A toothed belt is stretched along the back of the bridge's beam, and each end needs holding. At the right end you must also be able to tension it by a few millimetres. One part for both ends, please: 400 a year.

Heights are from the beam's underside. The beam's flat back has M6 threads at 100 and 140 mm, and at the right end a 6 mm pin at 120 that stands out 10 mm.

The belt (HTD, 5 mm pitch, 20 wide, teeth toward the beam) runs with its middle at 170 mm and the roots of its teeth 9.3 mm off the beam. A clamp plate, 38 mm across the belt, presses on its back with four M4 screws, 7 mm either way along the belt and 14.5 either way across. The belt end pulls up to 450 N.

The belt's line sets the thickness: 9.3 mm. The rest is a flat 6061-T6 bar, 26 × 101 mm, milled and anodised.

Five grooves, 3 wide and 2.1 deep at 5 mm pitch, lock the belt's teeth, with the clamp's M4 threads round them. The fixing screws sit below the clamp, where a key reaches them.

Three slots, 6.6 × 10.6 mm, pass the two M6 screws and the pin, so the anchor can slide about 4 mm. An M4 screw through the right edge bears on the pin and pushes the anchor outward. At the left end that thread stays empty.

The pin's slot and the jack's thread lie at the belt's middle, at 170 mm, because three slots in one column don't keep the anchor upright. A jack at 120 mm pushes 50 mm below the belt: with the M6 screws loose, a pull of 450 N then turns the anchor with 22.5 N·m, by up to 6.6°, instead of tightening the belt squarely. The slot is cut right through under the belt, and takes at most 6.6 of the belt's 20 mm from each of the three middle grooves. The thread's axis is 4 mm off the beam, which leaves 1.2 mm of metal under the grooves and keeps the screw's 7 mm head 0.5 mm off the beam.

The beam's designer is asked to move the pin from 120 to 170 mm, and to let it stand out 6 mm instead of 10, so that it clears the belt's teeth by 1.2 mm. This must be agreed before the anchor is made: it has no slot at 120 mm, so a pin there would hold the right one off the beam.

The belt pulls above both screws, so at the left end, which has no pin, the upper one holds 450 × 70 / 40 = 790 N by friction; at 0.15 it needs about 5.3 kN of clamp. Over its slot a bare M6 head bears on only about 20 mm², which makes 270 MPa, about the yield of 6061-T6; so each screw gets a 12 mm washer, which brings it down to about 100 MPa. The washer is 1.6 mm thick, so the screws are M6 × 20 and reach 9.1 mm into the beam's 10 mm wall. Across the upper screw's slot the bending stress is 14 MPa.

The part in build123d (millimetres):

```python
"""Belt anchor."""

import math
from collections import namedtuple
from functools import cache
from build123d import *

UP = (0, 0, 1)
RIGHT = (1, 0, 0)
BACK = (0, 1, 0)
BOTH = (-1, 1)
CUT = Mode.SUBTRACT
BELT_PITCH = 5
BELT_T = 2
BELT_W = 20
PINION_TEETH = 24
BELT_MID = -16
SLACK = 4
CLAMP_SCREWS = (14.5, 7)
CLAMP_TEETH = 5
CLAMP_GROOVE = (3, 2.1)
BELT_PRESS = 0.3
X_PLATE_Z = 186
X_IDLER_Y = 424.5
BEAM_BACK = 395
ANCHOR_W = 26
ANCHOR_Z = (90, 191)
ANCHOR_SCREW_ZS = (100, 140)  # M6 x 20, each on a 12 mm washer
PITCH = {2: 0.4, 3: 0.5, 4: 0.7, 5: 0.8, 6: 1, 8: 1.25, 10: 1.5, 12: 1.75, 16: 2, 24: 3}
CLEARANCE = {3: 3.4, 4: 4.5, 5: 5.5, 6: 6.6, 8: 9, 10: 11}
DRILL_POINT = 31  # the slope of the floor that a 118 degree drill leaves
Bore = namedtuple("Bore", "at out d depth kind pitch through")  # from the point at, against the direction out


def tapped(size, points, out, depth, through=False, pitch=None):
    return [Bore(Vector(p), Vector(out).normalized(), size, depth, "tap", pitch or PITCH[size], through) for p in points]


def drill_size(hole):
    return {"tap": math.ceil(round((hole.d - hole.pitch) * 10, 3)) / 10, "ream": round(hole.d - 0.2, 1)}.get(hole.kind, hole.d)


def core_depth(hole):
    """How far the drill goes on under a blind thread or a reamed seat."""
    return 0 if hole.through else {"tap": 3 * hole.pitch, "ream": 1}.get(hole.kind, 0)


def cut_holes(*groups):
    """Cuts lists of holes in the piece in hand."""
    tools = []
    for h in (h for group in groups for h in group):
        lead = 0 if h.kind == "spot" else 0.6
        tools.append(Solid.make_cylinder(h.d / 2, h.depth + lead * (1 + h.through), Plane(h.at + h.out * lead, z_dir=-h.out)))
        if h.kind == "pointed":
            tools.append(Solid.make_cone(h.d / 2, 0, h.d / 2 * slope(DRILL_POINT), Plane(h.at - h.out * h.depth, z_dir=-h.out)))
        if core_depth(h):
            tools.append(Solid.make_cylinder(drill_size(h) / 2, core_depth(h), Plane(h.at - h.out * h.depth, z_dir=-h.out)))
    add(tools, mode=CUT)


def shifted(corners, by, closed=True):
    """Corners (x, y, radius) moved to the left of their direction; the radii follow."""
    points, out = [Vector(*c[:2]) for c in corners], []
    for k, (p, c) in enumerate(zip(points, corners)):
        a = (p - points[k - 1]).normalized() if closed or k else (points[1] - p).normalized()
        b = (points[(k + 1) % len(points)] - p).normalized() if closed or k < len(points) - 1 else a
        q = p + Vector(-a.Y - b.Y, a.X + b.X) * (by / (1 + a.dot(b)))
        out.append((q.X, q.Y, c[2] - by * math.copysign(1, a.cross(b).Z)) if len(c) > 2 else (q.X, q.Y))
    return out


def outline(corners, inset=0):
    """A polygon of corners (x, y) or (x, y, radius), drawn in by inset."""
    if inset:
        area = sum(a[0] * b[1] - a[1] * b[0] for a, b in zip(corners, [*corners[1:], corners[0]]))
        corners = shifted(corners, inset * math.copysign(1, area))
    points, turns = [Vector(*c[:2]) for c in corners], []
    for k, (p, c) in enumerate(zip(points, corners)):
        a, b = (points[k - 1] - p).normalized(), (points[(k + 1) % len(points)] - p).normalized()
        half, r = math.acos(a.dot(b)) / 2, c[2] if len(c) > 2 else 0
        reach = r / math.tan(half)
        turns.append((p + a * reach, p + (a + b).normalized() * (r / math.sin(half) - r), p + b * reach) if r > 0 else (p,))
    edges = []
    for turn, following in zip(turns, [*turns[1:], turns[0]]):
        edges += [Edge.make_three_point_arc(*turn)] if len(turn) == 3 else []
        edges += [Edge.make_line(turn[-1], following[0])] if (turn[-1] - following[0]).length > 1e-6 else []
    return Face(Wire(edges))


def oblong(x0, x1, y0, y1, r=0):
    return [(x, y, r) if r else (x, y) for x, y in ((x0, y0), (x1, y0), (x1, y1), (x0, y1))]


def across(axis, at):
    """The sketch plane square to an axis: (y, z) across x, (x, z) across y, (x, y) across z."""
    return {"x": Plane.YZ.offset(at), "y": Plane.XZ.offset(-at), "z": Plane.XY.offset(at)}[axis]


def prism(axis, corners, start, end, mode=Mode.ADD, inset=0):
    extrude(across(axis, start) * outline(corners, inset), end - start, dir={"x": RIGHT, "y": BACK, "z": UP}[axis], mode=mode)


def slot(at, length, width, angle, z0, z1, plane=Plane.XY):
    with BuildSketch(plane.offset(z0)) as shape:
        with Locations(at):
            SlotCenterToCenter(length, width, rotation=angle)
    extrude(shape.sketch, z1 - z0, dir=plane.z_dir, mode=CUT)


def slope(degrees):
    return math.tan(math.radians(degrees))


def outside_d(teeth):
    """Outside diameter of an HTD 5M pulley."""
    return round(teeth * BELT_PITCH / math.pi - 1.15, 1)


PINION_D = outside_d(PINION_TEETH)
BELT_R = PINION_D / 2
CLAMP_POINTS = [(s * CLAMP_SCREWS[0], e * CLAMP_SCREWS[1]) for s in BOTH for e in BOTH]
X_BELT_Z, X_BELT_Y = X_PLATE_Z + BELT_MID, X_IDLER_Y - BELT_R - BELT_T + BELT_PRESS
ANCHOR_DOWEL_Z, ANCHOR_JACK_Y = X_BELT_Z, 4  # the jack pushes on the belt's line, under its teeth, so that the anchor can't tip
ANCHOR_BASE = X_BELT_Y - BEAM_BACK
ANCHOR_THREADS = tapped(4, [(e, ANCHOR_BASE, X_BELT_Z + s) for s, e in CLAMP_POINTS], BACK, ANCHOR_BASE, True)
ANCHOR_JACK = tapped(4, [(ANCHOR_W / 2, ANCHOR_JACK_Y, ANCHOR_DOWEL_Z)], RIGHT, 10, True)
ANCHOR_OUTLINE, ANCHOR_SLOT_ZS = oblong(-ANCHOR_W / 2, ANCHOR_W / 2, *ANCHOR_Z, 3), (*ANCHOR_SCREW_ZS, ANCHOR_DOWEL_Z)
TOOTH_PLACES = [BELT_PITCH * (k - CLAMP_TEETH // 2) for k in range(CLAMP_TEETH)]


@cache
def make_belt_anchor():
    """Holds an end of the X belt; the right one is jacked off a dowel to tension it."""
    with BuildPart() as part:
        prism("y", ANCHOR_OUTLINE, 0, ANCHOR_BASE)
        for z in ANCHOR_SLOT_ZS:
            slot((0, z), SLACK, CLEARANCE[6], 0, -ANCHOR_BASE, 0, Plane.XZ)
        for x in TOOTH_PLACES:
            slot((x, X_BELT_Z), BELT_W, CLAMP_GROOVE[0], 90, -ANCHOR_BASE, CLAMP_GROOVE[1] - ANCHOR_BASE, Plane.XZ)
        cut_holes(ANCHOR_THREADS, ANCHOR_JACK)
    return part.part


result = make_belt_anchor()
```
